A gripper that sets microplates down on a reader is lowered 38 mm by a motor, guided by a pair of rods that stand on its head. Each rod slides in a ball bush of 6 mm bore and 19 mm length, whose lower end touches the head's top when the gripper is up; an M3 screw comes 5.8 mm into the rod from below, and a cover leaves 61 mm of height above the head. Gripper and plate weigh 5 N, centred 48 mm to one side of the rods, the motor can push the pair against its lower stop with 40 N, and that stop has to be on the rods because nothing else limits the stroke; 1,000 rods are needed a year.

The ball bush calls for a hardened, ground 6 mm shaft, bought as stock and only faced, tapped and grooved.

A clip at the upper end is the lower stop. It has to meet the bush after 38 mm, so its groove starts 19 + 38 = 57 mm above the head. The groove is 0.75 mm wide and 4 mm in diameter, for a standard retaining clip. Half of the motor's 40 N presses on a shoulder of 15.7 mm², about 1.3 MPa.

Above the groove 1.75 mm of rod remains, which makes the length 59.5 mm and leaves 1.5 mm under the cover.

The offset weight puts 5 x 48 / 2 = 120 N mm on each rod. Fully lowered, it tilts by 120 x 38 / (210,000 x 63.6) = 0.0003 rad, so the plate's centre sinks by about 0.02 mm.

The M3 thread below is 8 mm deep, and both ends have 0.3 mm chamfers.

The model, in FreeCAD:

```python
"""Drop rod."""

import FreeCAD as App
import Part
from FreeCAD import Vector

HEAD_Z1 = 154
DROP = 38
CLIP_Z = HEAD_Z1 + 19 + DROP
CLIP_GROOVE = 4
CLIP_W = 0.75
ROD_TIP = 2.5
DROP_ROD = (6, CLIP_Z - HEAD_Z1 + ROD_TIP, (3, 8))
CHAMFER = 0.3


def rod(d, length, thread):
    bar = Part.makeCylinder(d / 2, length)
    rims = [e for e in bar.Edges if isinstance(e.Curve, Part.Circle)]
    bar = bar.makeChamfer(CHAMFER, rims)
    hole_d, depth = thread
    return bar.cut(Part.makeCylinder(hole_d / 2, depth))


def grooved(sizes, *heights):
    """A rod with grooves for clips."""
    bar = rod(*sizes)
    for z in heights:
        ring = Part.makeCylinder(sizes[0], CLIP_W, Vector(0, 0, z))
        core = Part.makeCylinder(CLIP_GROOVE / 2, CLIP_W, Vector(0, 0, z))
        bar = bar.cut(ring.cut(core))
    return bar


result = grooved(DROP_ROD, CLIP_Z - HEAD_Z1)
Part.show(result)
```
